A therapist steers a walking machine from a corded hand controller, and hangs it on the machine's back between sessions. This is the lower half of its case. Datum: middle of the controller's face, depths downward.

- The upper half ends at depth 11. Its outline is 212 mm long, and 63 mm wide near each end.
- The circuit board's underside lies at depth 12.1, with a cord socket beneath it. Four 2.9 mm tapping screws go through the board into the upper half, 78 mm to each side and 13.5 mm up and down.
- The cord leaves one end at depth 18, through a 9 mm strain relief with a 7 mm neck.
- Two steel discs, 12 × 1.5 mm, must lie flush in the back, 34 mm to each side, to meet magnets in the holder.
- It is held in the hand for hours, and the cord gets tugged.
- 80 a year.

Comfort in the hand and room for the plug set the depth. The shell reaches 27 mm below the face, which leaves about 13 mm under the board. Its outer edges are rounded to 6 mm, and the wall is 2 mm.

Four 9 mm posts rise to the board and clamp it against the upper half. The screws enter from behind in deep counterbores, with 2 mm of plastic under each head, so short screws do and no head touches the palm.

The cord's end has a boss 13 mm across and 6 mm long. The strain relief is glued into it over that length, and its neck goes on through the wall, so a tug reaches the shell and not the socket.

The steel discs sit in shallow pockets. The floor is thickened behind them to keep 2 mm.

At 80 a year a mould isn't worth its price. The piece is sintered from PA12 powder and dyed.

CAD program (FreeCAD, mm):

```python
"""Controller back."""

import math
import FreeCAD as App
import Part
from FreeCAD import Vector

CLEAR = {3: 3.4, 4: 4.5, 5: 5.5, 6: 6.6, 8: 9}
CAP_HEAD = {3: 5.5, 4: 7, 5: 8.5, 6: 10}  # ISO 4762
BOARD_T = 1.6
REMOTE_EDGE = ((0, -25, 300), (80, -32, 40), (106, -26, 22), (106, 26, 22), (80, 32, 40), (0, 25, 300))
REMOTE_T, REMOTE_SEAM, REMOTE_WALL, REMOTE_ROUND = 27, -11, 2, 6
REMOTE_BOARD_Z = -10.5
REMOTE_SCREWS = [(x, y) for x in (-78, 78) for y in (-13.5, 13.5)]
CORD_Z = -18
RELIEF = (9, 30)
CORD_BOSS = (13, 6)
STRIKE_DISC = (12, 1.5)
DOCK_X = (-34, 34)
X, Z = Vector(1, 0, 0), Vector(0, 0, 1)


def outline(*corners):
    """A face through corners (u, v, radius)."""
    points, marks = [Vector(u, v, 0) for u, v, r in corners], []
    for k, (corner, p) in enumerate(zip(corners, points)):
        back = (points[k - 1] - p).normalize()
        on = (points[(k + 1) % len(points)] - p).normalize()
        half, r = back.getAngle(on) / 2, corner[2]
        middle = (back + on).normalize()
        marks.append([p + back * (r / math.tan(half)), p + middle * (r / math.sin(half) - r), p + on * (r / math.tan(half))])
    edges = []
    for mark, following in zip(marks, marks[1:] + marks[:1]):
        edges.append(Part.Arc(*mark).toShape())
        edges.append(Part.LineSegment(mark[-1], following[0]).toShape())
    return Part.Face(Part.Wire(edges))


def both_sides(*corners):
    """An outline that is symmetric about u = 0, from its half."""
    return outline(*corners, *[(-c[0], *c[1:]) for c in reversed(corners) if c[0]])


def counterbored(point, m, depth, sunk):
    """Seats 1 mm wider than ISO 4762 heads; the M3 size takes the 2.9 mm tapping screws here."""
    r, head = CLEAR[m] / 2, (CAP_HEAD[m] + 1) / 2
    return [Part.makeCylinder(head, sunk, point, Z), Part.makeCylinder(r, depth, point, Z)]


def remote_shell():
    body = both_sides(*REMOTE_EDGE).extrude(Z * (REMOTE_T + REMOTE_SEAM))
    body.translate(Vector(0, 0, -REMOTE_T))
    rim = [e for e in body.Edges if e.BoundBox.ZMax < 0.01 - REMOTE_T]
    body = body.makeFillet(REMOTE_ROUND, rim)
    opening = [f for f in body.Faces if f.CenterOfMass.z > REMOTE_SEAM - 0.01]
    return body.makeThickness(opening, -REMOTE_WALL, 1e-3)


seat, end = REMOTE_BOARD_Z - BOARD_T, -REMOTE_EDGE[2][0]
d, thick = STRIKE_DISC

pads = [Part.makeCylinder(9 / 2, seat - (1 - REMOTE_T), Vector(x, y, 1 - REMOTE_T), Z) for x, y in REMOTE_SCREWS]
# The cord boss ends inside the wall
pads.append(Part.makeCylinder(CORD_BOSS[0] / 2, CORD_BOSS[1] + 0.75 * REMOTE_WALL, Vector(end - CORD_BOSS[1], 0, CORD_Z), X))
pads += [Part.makeCylinder(d / 2 + REMOTE_WALL, thick + REMOTE_WALL - 1, Vector(x, 0, 1 - REMOTE_T), Z) for x in DOCK_X]

holes = []
for x, y in REMOTE_SCREWS:
    holes += counterbored(Vector(x, y, -REMOTE_T), 3, REMOTE_T, REMOTE_T + seat - 2)
holes.append(Part.makeCylinder((RELIEF[0] + 0.3) / 2, CORD_BOSS[1], Vector(end - CORD_BOSS[1], 0, CORD_Z), X))
holes.append(Part.makeCylinder((RELIEF[0] - 2) / 2, 5, Vector(end, 0, CORD_Z), X))
holes += [Part.makeCylinder((d + 0.3) / 2, thick, Vector(x, 0, -REMOTE_T), Z) for x in DOCK_X]

piece = remote_shell().multiFuse(pads).removeSplitter()
for hole in holes:
    piece = piece.cut(hole)

result = piece.removeSplitter()
Part.show(result)
```
